Please design the propeller that turns clockwise, seen from above, on an indoor toy quadcopter. Datum: the motor's top face, on its axis, z up.

The motor's plain steel shaft is 1.0 mm across and stands 5.0 mm proud. The pod's cap round it ends at z 1.0. A guard ring of 23.5 mm bore radius surrounds the rotor, with its top at z 4.4. The canopy comes no nearer than 24 mm to the axis.

In hover it should lift about 15 g at 26,500 rpm for no more than 0.84 mN m. At full throttle it reaches 34,700 rpm and 1.44 mN m. It will hit curtains and chair legs, and children must be able to pull it off and press on a new one with their fingers. Yearly need: 400,000.

Knocks at 34,700 rpm settle the material: nylon, PA6, bends where a stiffer plastic snaps. It is injection moulded in one piece with two blades.

The tips run at 22.2 mm radius, 1.3 mm inside the ring's bore as seen from above. Pitch falls from 28 degrees at the root to 18 at the tip, because the tip moves faster through the same air. The blades are widest between 10 and 13 mm out, about 7.4 mm along the chord, and thin from 1.0 mm to 0.5 mm, measured along the rotor's axis; square to the blade, the root's 1.0 mm is 0.88 mm.

The torque of 1.44 mN m is 2.9 N at the shaft's surface, so a press fit will do. The bore is 0.96 mm, and three grooves leave three lands that crush on the shaft. This is meant to keep the push within a child's strength, which is to be tested. The shaft bottoms in the hub, which sets the hub 0.5 mm above the cap without a gauge. The hub is 4.8 mm across, with a fluted neck.

The part in CadQuery (millimetres):

```python
"""Clockwise propeller. Here z counts from the ground under the craft's feet: the motor's top face, the brief's datum, lies at z 25.6."""

import math
import cadquery as cq

DRAFT = 1.0
LEAN = math.tan(math.radians(DRAFT))
CAP_TOP = 26.6
CAP_ROOF = 1.0
SHAFT_D = 1.0
SHAFT_L = 5.0
MOTOR_Z = CAP_TOP - CAP_ROOF
PROP_Z, HUB_TOP, HUB_R, NECK_R, NECK_TOP, DOME_Z = 27.1, 33.7, 2.4, 1.7, 28.4, 31.9
HUB_BORE, RELIEF_R = SHAFT_D - 0.04, 0.22  # three grooves leave three lands that crush on the shaft
SHAFT_END, PINHOLE_D = MOTOR_Z + SHAFT_L, 0.6  # the shaft bottoms in the hub, which sets the gap over the cap
FLUTE_COUNT, FLUTE_R = 12, 0.25  # round the hub's neck
BLADE_Z, BLADE_EDGE, CAMBER = 30.6, 0.4, 0.04
BLADE = [(1.4, 1.7, 28, 1.0), (4, 2.5, 27, 0.9), (7, 3.1, 25, 0.8), (10, 3.4, 23, 0.8), (13, 3.4, 21, 0.7), (16, 3.1, 20, 0.7), (18.5, 2.6, 19, 0.7),
         (20.3, 1.9, 18, 0.6), (21.4, 1.3, 18, 0.6), (22.0, 0.7, 18, 0.6), (22.2, 0.3, 18, 0.5)]  # radius, half width, pitch angle, thickness


def blade_line(half, pitch, lift, hand):
    """Trailing edge, middle and leading edge across a blade."""
    rise = half * math.tan(math.radians(pitch))
    return (-hand * half, BLADE_Z - rise), (0, BLADE_Z + 2 * CAMBER * half + lift), (hand * half, BLADE_Z + rise)


def arc_middle(start, end, tangent):
    """Middle point of the arc that leaves start along tangent and runs to end."""
    dx, dy = end[0] - start[0], end[1] - start[1]
    heading = math.atan2(tangent[1], tangent[0])
    turn = (math.atan2(dy, dx) - heading) / 2
    reach = math.hypot(dx, dy) / 2 / math.cos(turn)
    return start[0] + reach * math.cos(heading + turn), start[1] + reach * math.sin(heading + turn)


hand = -1

sections = []
for r, half, pitch, thick in BLADE:
    back, face = ([(y, z + way * BLADE_EDGE / 2) for y, z in blade_line(half, pitch, way * (thick - BLADE_EDGE) / 2, hand)] for way in (1, -1))
    sections.append(
        cq.Workplane("YZ", origin=(r, 0, 0))
        .spline(back)
        .lineTo(*face[-1])
        .spline(face[::-1])
        .close()
        .val()
    )
blade = cq.Workplane(obj=cq.Solid.makeLoft(sections))

dome_start, dome_end = (HUB_R, DOME_Z), (PINHOLE_D / 2 + 0.05, HUB_TOP)
prop = (
    cq.Workplane("XZ")
    .polyline([dome_end, (PINHOLE_D / 2, SHAFT_END), (HUB_BORE / 2, SHAFT_END), (HUB_BORE / 2, PROP_Z + 0.3), (HUB_BORE / 2 + 0.25, PROP_Z),
               (NECK_R, PROP_Z), (NECK_R + 0.05, NECK_TOP), (HUB_R - 0.3, NECK_TOP), (HUB_R, NECK_TOP + 0.5), dome_start])
    .threePointArc(arc_middle(dome_start, dome_end, (-LEAN, 1)), dome_end)
    .close()
    .revolve(360, (0, 0, 0), (0, 1, 0))
)
flutes = (
    cq.Workplane("XY", origin=(0, 0, PROP_Z))
    .polarArray(NECK_R + 0.1, 180 / FLUTE_COUNT, 360, FLUTE_COUNT)
    .circle(FLUTE_R)
    .extrude(NECK_TOP - PROP_Z)
)
reliefs = (
    cq.Workplane("XY", origin=(0, 0, PROP_Z))
    .polarArray(HUB_BORE / 2 - 0.05, 30, 360, 3)
    .circle(RELIEF_R)
    .extrude(SHAFT_END - PROP_Z)
)
prop = prop.cut(flutes).cut(reliefs)
prop = prop.union(blade).union(blade.rotate((0, 0, 0), (0, 0, 1), 180))

result = prop
```
